This lid keeps drips off the wheel drive of a rail-hung bogie. Sizes in mm: x outward and y along the rail from the swivel's axis, z up from the rail's underside.

- It closes a lower cover whose rim, at z 41, runs from (60, −213) through (123, −191), (142, −174), (142, −90), (244, −30), (244, 30), (147, 82) and (110, 131) to (60, 131). At the far outer end its inner face stands at x 240.3, 5 below the rim. M3 threads lie at z 41, 4 behind (129, −178), facing −y, and (125, 97), facing +y. From the threads outward the cover is cut away round each screw's axis, 18.6 across.
- Motor: 40 across, along x at z 48, ending at x 226. Its brake lever reaches z 78 at x 198.
- The bogie's side plate, x 46 to 56, reaches z 79. The wheel, out to x 38, reaches z 80.
- Half the lids cover a wireless charging coil, 70 × 90, centred on (80, −94), top at z 81.5. The transmitter's face passes at z 92.5.
- Side rollers reach the rail's web between y −110 and 110. In bends the web comes out to x 37 at y −247.
- 80 a year.

The charging field has to pass through, which rules out metal. PA12, sintered and painted, suits 80 a year of a faceted shape with built-in screw seats, since it needs no mould.

The wall is 2.5 mm. Over the coil it lies between z 82.5 and 85: 1 mm above the receiver and 7.5 mm below the passing transmitter. The brake lever has 4.5 mm, the side plate 3.5 mm and the wheel over 2 mm.

The side toward the rail is open from end wall to end wall, so the rollers and their brackets reach through. At the long end the inner edge stands at x 42, so the web misses it by 5 mm in the tightest bend.

Two M3 screws go in level, one at each end, through 3.7 mm seats sunk in round cups. At the far outer end a tongue 36 mm wide reaches 5 mm down inside the lower cover's rim, 0.9 mm clear of it. The two screws, with 0.2 mm of play in their holes, keep the lid from sliding outward; the tongue catches the outer end if a knock pushes it further, without a third screw.

CAD program (FreeCAD, mm):

```python
"""Pod lid right."""

import FreeCAD as App
import Part
from FreeCAD import Vector

Y = Vector(0, 1, 0)
Z = Vector(0, 0, 1)
CLEAR = {2.5: 2.9, 3: 3.4, 4: 4.5, 5: 5.5, 6: 6.6, 8: 9}


def both(size, about=0):
    return (about - size, about + size)


POD_WALL, POD_SEAM, POD_IN, POD_BLEND = 2.5, 41, 60, 4
POD_PLAN = [(123, -191), (142, -174), (142, -90), (193, -60), (244, -30), (244, 30), (195, 56), (147, 82), (110, 131)]
TUB_RINGS = [
    [(x, y, POD_SEAM) for x, y in [(52, -216), *POD_PLAN, (52, 131)]],
    [(52, -208, -1), (122, -174, -6), (134, -153, -16), (134, -81, -17), (188, -54, -6), (238, -27, 15), (238, 27, 15), (188, 52, -6), (140, 78, -16), (130, 88, -16), (52, 122, -16)],
    [(52, -136, -18), (98, -136, -18), (104, -130, -20), (104, -78, -21), (106, -52, -21), (108, -26, -21), (108, 26, -21), (106, 50, -21), (104, 74, -21), (98, 98, -20), (52, 117, -20)],
    [(52, -110, -38), (81, -110, -38), (87, -104, -38), (87, -74, -38), (87, -50, -38), (87, -25, -38), (87, 25, -38), (87, 48, -38), (87, 70, -38), (81, 92, -38), (52, 108, -38)]]
LID_TIP = 42
LID_RINGS = [
    [(LID_TIP, -211, 85), (53, -205, 85), (74, -186, 85), (104, -158, 85), (124, -126, 85), (128, -82, 85), (228, -23, 85), (228, 23, 85), (137, 73, 85), (103, 118, 85), (35, 118, 85)],
    [(LID_TIP, -245, 64), (52, -237, 66), (64, -206, 73), (115, -181, 72), (136, -160, 72), (138, -87, 74), (240, -28, 72), (240, 28, 72), (144, 79, 74), (108, 127, 74), (35, 127, 74)],
    [(x, y, POD_SEAM) for x, y in [(LID_TIP, -247), (53, -241), (61, -213), *POD_PLAN[:3], *POD_PLAN[4:6], *POD_PLAN[7:], (35, 131)]]]
LID_SCREWS = [(Vector(129, -178, POD_SEAM), -Y), (Vector(125, 97, POD_SEAM), Y)]  # the seat of each, and the way it faces
LID_CUP, LID_RECESS, LID_SEAT_T = 18, 13.5, 3.7


def block(xs, ys, zs):
    return Part.makeBox(xs[1] - xs[0], ys[1] - ys[0], zs[1] - zs[0], Vector(xs[0], ys[0], zs[0]))


def rod(at, way, d, length):
    return Part.makeCylinder(d / 2, length, at, way)


def inward(rings, wall, caps=(1, -1)):
    """Rings of a faceted skin, from the top down and anticlockwise, a wall further in. caps: how the first and last ring sink."""
    moved = []
    for i, ring in enumerate(rings):
        moved.append([])
        for j, at in enumerate(ring):
            along = [Vector(*b) - Vector(*a) for a, b in zip(ring, ring[1:])][max(j - 1, 0):j + 1]
            down = [Vector(*b[j]) - Vector(*a[j]) for a, b in zip(rings, rings[1:])][max(i - 1, 0):i + 1]
            normals = [a.cross(b).normalize() for a in along for b in down]
            cap = {0: caps[0], len(rings) - 1: caps[1]}.get(i)
            shift = Z * (-wall * (cap or 0))
            for n in normals * 40:
                free = n if cap is None else Vector(n.x, n.y, 0)
                shift = shift + free * (max(wall - shift.dot(n), 0) / free.dot(n) / 4)
            moved[-1].append(tuple(Vector(*at) + shift))
    return moved


def facets(rings):
    wires = [Part.makePolygon([Vector(*at) for at in ring], True) for ring in rings]
    return Part.makeLoft(wires, True, True)


def crease(part, corners):
    """The edges of a faceted skin that run from corner to corner."""
    middles = [(Vector(*a) + Vector(*b)) * 0.5 for a, b in zip(corners, corners[1:])]
    return [e for e in part.Edges if any((e.CenterOfMass - at).Length < 0.01 for at in middles)]


def make_pod_lid_right():
    # the room inside the lid and all below the seam, less the screw cups
    room = facets(inward(LID_RINGS, POD_WALL, (1, 0)))
    room = room.cut(block((20, POD_IN + 4), (-260, -207), (POD_SEAM, POD_SEAM + POD_WALL)))
    room = room.cut(block((237, 250), both(18), (POD_SEAM, POD_SEAM + 4)))
    room = room.fuse(block((0, 300), (-300, 200), (-60, POD_SEAM)))
    for at, way in LID_SCREWS:
        start = at - way * LID_SEAT_T
        # turned so that the seam of the first cup lies inside the lid's wall
        room = room.cut(rod(start, way, LID_CUP, 50).rotated(start, way, 125))

    lid = facets(LID_RINGS)
    lid = lid.makeFillet(POD_BLEND, crease(lid, LID_RINGS[0][3:]))
    # the tub's skin bounds the cups below the seam
    lid = lid.fuse(facets(TUB_RINGS)).cut(room)
    lid = lid.cut(block((20, LID_TIP + 4), (-198, 114), (POD_SEAM, LID_RINGS[0][0][2] - POD_WALL - 0.5)))
    lid = lid.fuse(block((237, 239.4), both(18), (POD_SEAM - 5, POD_SEAM + 1)))
    for at, way in LID_SCREWS:
        lid = lid.cut(rod(at, way, LID_RECESS, 50))
        lid = lid.cut(rod(at, -way, CLEAR[3], LID_SEAT_T))
    return lid.removeSplitter()


result = make_pod_lid_right()
Part.show(result)
```
